A robot's shoulder turns on a vertical axis; a block on it must meet a fixed steel pin softly at one end of the swing, and this pad covers the block's striking face. Measured from a point on that face's lower edge, 0.5 mm out from a step where the block grows 5 mm thicker, the face is 21 mm wide and 39.4 mm high, with its upper outer corner cut off 9 mm wide by 12 mm high, and has M3 threads 8 mm out at heights of 6.4 and 25.4 mm; the Ø14 pin touches along a line 15 mm out, over the lowest 19 mm, and at the end of normal travel still stands 9.9 mm off the bare face. The drive can press with 4.4 kN and a full-speed crash with about 17 kN, after which the pad may be renewed; we need 400 a year.

The pad has to soften a steel pin that lands along a line, and it is allowed to be used up in a crash. I take polyurethane of 95 Shore A, which is tough enough for that, and mill it from plate, since 400 a year doesn't repay a mould.

It is 8 mm thick. The pin stands 9.9 mm off the bare face in normal work, so 1.9 mm of air remains and the pad is touched only in an overrun. The outline follows the block's face, cut corner included, so the whole pad is backed.

Two M3 button screws hold it. Their heads lie in Ø6 recesses 5 mm deep, on a 3 mm floor, which puts them 3.3 mm under the surface. The recesses end 11 mm out and the pin lands at 15, so it first touches clear of them. Being 14 mm thick, it overlaps the lower recess once it has sunk 1.3 mm, but meets the screw's head only at about 6 mm. I reckon that the drive's 4.4 kN sinks it some 4 mm; a crash may reach the head, and then that screw is renewed with the pad.

The part in build123d (millimetres):

```python
"""Near stop pad. Its back lies in z = 0; x runs outward and y up, from 0.6 mm below the point that the brief measures from."""

import math
from functools import cache
from typing import NamedTuple
from build123d import *

SEAM = 0.6  # gap between links that turn on each other
DRUM_TOP = 232
BLOCK_X0, BLOCK_X1, BLOCK_Z1, BLOCK_Y, PAD_T = 132, 153, 272, 9, 8  # J1 stop block and its pads
PAD_SCREW_X, PAD_SCREW_ZS = 140, (239, 258)  # inboard of where the pin lands
THREAD = {3: 0.5, 4: 0.7, 5: 0.8, 6: 1, 8: 1.25}
CLEAR = {3: 3.4, 4: 4.5, 5: 5.5, 6: 6.6, 8: 9}
SINK = {3: 6, 4: 8, 5: 10, 6: 11, 8: 15}
DOWEL_L = {3: 12, 4: 10, 6: 18, 8: 20, 10: 22, 16: 35}  # ISO 2338
POINT = math.tan(math.radians(20))  # a 140 degree drill


def rounded(corners):
    """A polygon of (x, y) or (x, y, radius) corners, as a face that looks up."""
    ends = []
    for k, (x, y, *r) in enumerate(corners):
        p = Vector(x, y)
        if not any(r):
            ends.append((p, p, p))
            continue
        a, b = ((Vector(*corners[j % len(corners)][:2]) - p).normalized() for j in (k - 1, k + 1))
        half = math.radians(a.get_angle(b)) / 2
        run = r[0] / math.tan(half)
        ends.append((p + a * run, p + (a + b).normalized() * (r[0] / math.sin(half) - r[0]), p + b * run))
    edges = []
    for (a, m, b), (c, _, _) in zip(ends, ends[1:] + ends[:1]):
        edges += [Edge.make_three_point_arc(a, m, b)] if a != b else []
        edges += [Edge.make_line(b, c)] if (c - b).length > 1e-6 else []
    face = Face(Wire(edges))
    return face if face.normal_at().Z > 0 else -face


def polar(r, angle):
    return r * math.cos(math.radians(angle)), r * math.sin(math.radians(angle))


def half_section(points):
    return Plane.XZ * rounded(points)


def side(y, x=0, z=0):
    """The plane at y that looks away from the middle, its own y upward."""
    return Plane((x, y, z), x_dir=(-1 if y > 0 else 1, 0, 0), z_dir=(0, 1 if y > 0 else -1, 0))


def across(y, x=0, z=0):
    """The plane at y that looks toward -y: points in it read (x, z)."""
    return Plane((x, y, z), x_dir=(1, 0, 0), z_dir=(0, -1, 0))


def back(plane):
    """The same plane seen from behind; its own y is kept."""
    return Plane(plane.origin, x_dir=-plane.x_dir, z_dir=-plane.z_dir)


def carried(place, plane):
    return Plane((place.location if isinstance(place, Plane) else place) * plane.location)


def rod(plane, d, length, x=0, y=0):
    """A round bar that rises from the plane, or sinks into it if the length is negative."""
    return Solid.make_cylinder(d / 2, abs(length), carried(plane, Plane((x, y, min(length, 0)))))


def spun(plane, points):
    return plane * Solid.revolve(half_section(points), 360, Axis.Z)


class Holes(NamedTuple):
    """Holes that sink into a plane. kind: drill, tap, ream, or flat for a flat floor."""
    at: Plane
    points: list
    d: float
    depth: float
    kind: str = "drill"
    through: bool = False

    @property
    def drilled(self):
        return self.depth + (0 if self.through else {"tap": 2 * THREAD.get(self.d, 0), "ream": 1}.get(self.kind, 0))

    @property
    def core(self):
        return {"tap": round(self.d - THREAD.get(self.d, 0), 2), "ream": self.d - (0.25 if self.d > 13 else 0.2)}.get(self.kind, self.d)

    def solids(self):
        r, c = self.d / 2, self.core / 2
        floor = [(0, -self.depth)] if self.through or self.kind == "flat" else [(c, -self.depth), (c, -self.drilled)] * (c < r) + [(0, -self.drilled - c * POINT)]
        hole = spun(Plane.XY, [(0, 0), (r, 0), (r, -self.depth), *floor])
        return [self.at.location * Pos(x, y) * hole for x, y in self.points]


class Dowel(NamedTuple):
    """A pin that clocks a ring of screws; half of it is pressed into the piece below the plane."""
    at: Plane
    point: tuple
    d: int

    @property
    def length(self):
        return DOWEL_L[self.d]

    def on(self, place):
        return self._replace(at=carried(place, self.at))

    def reversed(self):
        return self._replace(at=back(self.at), point=(-self.point[0], self.point[1]))

    def below(self, through=0):
        return Holes(self.at, [self.point], self.d, through or self.length / 2, "ream", bool(through))

    def above(self):
        return Holes(back(self.at), [(-self.point[0], self.point[1])], self.d, self.length / 2 + 0.5, "ream")

    def clear(self, thick):
        return self._replace(at=self.at.offset(thick)).below(thick)


class Bolts(NamedTuple):
    """Screws whose thread starts in the plane; their heads bear grip above it."""
    at: Plane
    points: list
    m: int
    grip: float
    length: int
    kind: str = "Screw"

    def on(self, place):
        return self._replace(at=carried(place, self.at))

    def tapped(self, through=0):
        return Holes(self.at, self.points, self.m, through or round(self.length - self.grip + 2 * THREAD[self.m], 1), "tap", bool(through))

    def clear(self, past=0):
        return Holes(self.at.offset(self.grip), self.points, CLEAR[self.m], self.grip + past, through=True)

    def sunk(self, height):
        return Holes(self.at.offset(self.grip + height), self.points, SINK[self.m], height, "flat")

    def bosses(self, d, length, start=0):
        return [rod(self.at.offset(start), d, length, x, y) for x, y in self.points]

    def dowel(self, d, angle=0):
        return Dowel(self.at, polar(math.hypot(*self.points[0]), angle), d)


def machine(cuts):
    """Takes the machined features out of the part that is being built."""
    for cut in cuts:
        add(cut.solids(), mode=Mode.SUBTRACT, clean=False)


PAD_HOLES = [(PAD_SCREW_X, z) for z in PAD_SCREW_ZS]
PAD_BOLTS = [Bolts(across(-BLOCK_Y), PAD_HOLES, 3, 3, 8, "Button screw"), Bolts(side(BLOCK_Y), [(-x, z) for x, z in PAD_HOLES], 3, 3, 8, "Button screw")]


def block_outline(x0):
    return rounded([(x0, DRUM_TOP + SEAM), (BLOCK_X1, DRUM_TOP + SEAM), (BLOCK_X1, BLOCK_Z1 - 12), (BLOCK_X1 - 9, BLOCK_Z1), (x0, BLOCK_Z1)])


def pad_outline(hand):
    face = Pos(-BLOCK_X0, -DRUM_TOP) * block_outline(BLOCK_X0)
    return face if hand > 0 else mirror(face, Plane.YZ, mode=Mode.PRIVATE).face()


def pad_cuts(hand):
    bolts = PAD_BOLTS[0]._replace(at=Plane.XY, points=[(hand * (x - BLOCK_X0), z - DRUM_TOP) for x, z in PAD_HOLES])
    return [bolts.sunk(PAD_T - bolts.grip), bolts.clear()]


@cache
def make_stop_pad(hand):
    with BuildPart() as pad:
        extrude(pad_outline(hand), PAD_T, dir=(0, 0, 1))
        machine(pad_cuts(hand))
    return pad.part


result = make_stop_pad(1)
```
